Cooling air full of fine dust is drawn in right behind the rear bearings of a 24,000 rpm spindle, and this part closes their seat against it; it carries no bearing load and gets about as warm as the motor body, an estimated 85 °C. With the seat's flat rear face as datum, the bearing's outer ring ends 1.5 mm inside a 32 mm bore, whose mouth is chamfered to 33 mm, and must stay free to slide; three M3 threads lie on a 22 mm radius; and the parts around it leave a circle of 57 mm free. The fan's turning hub is 20 mm across up to 3 mm behind the datum, then 24 mm up to 5 mm, where its 52 mm disc begins, and all of this can sit or move up to 0.8 mm further forward. Plan for 5,000 a year.

A rubbing lip would run at 25 m/s on the 20 mm hub, so the cap forms a stepped labyrinth with it. Its 20.6 mm bore surrounds the hub, and a collar with a 24.6 mm bore surrounds the step. The 0.3 mm gap allows for moulding scatter. Dust has to turn three times to get in, and the fan's disc covers the collar and throws it outward.

Both end gaps are 1 mm, so 0.2 mm is left when the fan sits 0.8 mm forward. The 0.5 mm fillet inside the collar's root then comes closer still, to 0.14 mm from the edge of the hub's step, and touches it if the cap sits 0.2 mm off centre, which the 0.3 mm gap should allow. This inner fillet must shrink to 0.2 mm; it then takes nothing from either gap.

With no load to carry, PA6-GF30 is stiff enough and stands the heat. Every feature lies along the axis, so a simple two-part mould makes it; walls are 1.7 to 2 mm, for even cooling.

A 31.9 mm rim enters the seat by 1 mm and centres the cap. It stops 0.5 mm short of the outer ring, which can still slide. The 0.5 mm fillet at its root sits in the seat's chamfer. Three 3.4 mm holes take low-headed M3 screws, which clear the disc.

The part in CadQuery (millimetres):

```python
"""Rear cap; x = 0 is the seat's rear face, and +X points to the fan.

Only STEP_X and DISC_X count from the bearing's end, 1.5 mm further forward.
"""

import cadquery as cq

M3_CLEAR = 3.4
BRG_D = 32
RING_LAND = 28
SLEEVE_D = 20
BREAK = 0.5
STEP_X = 4.5
STEP_D = 24
DISC_X = 6.5
LID_GAP = 0.3
LID_D, LID_T, LID_SPIGOT, LID_COLLAR_D, LID_SCREWS, LID_SCREW_R = 52, 2, 1, 28, 3, 22


def ring(d, bore, start, end):
    return across(start).circle(d / 2).circle(bore / 2).extrude(end - start)


def across(x):
    return cq.Workplane("YZ", origin=(x, 0, 0))


def root_edges(body, x, bore, d):
    """Circles where a ring stands on the lid face at x."""
    return body.edges("%CIRCLE").filter(
        lambda e: abs(e.Center().x - x) < 1e-4 and bore / 2 - 0.01 < e.radius() < d / 2 + 0.01
    )


cap = ring(LID_D, SLEEVE_D + 2 * LID_GAP, 0, LID_T)
cap = cap.union(ring(BRG_D - 0.1, RING_LAND, -LID_SPIGOT, 0))
cap = root_edges(cap, 0, RING_LAND, BRG_D - 0.1).fillet(BREAK)
cap = cap.union(ring(LID_COLLAR_D, STEP_D + 2 * LID_GAP, LID_T, LID_T + DISC_X - STEP_X))
cap = root_edges(cap, LID_T, STEP_D + 2 * LID_GAP, LID_COLLAR_D).fillet(BREAK)
cap = (
    cap.copyWorkplane(across(LID_T))
    .polarArray(LID_SCREW_R, 0, 360, LID_SCREWS)
    .hole(M3_CLEAR)
)

result = cap
```
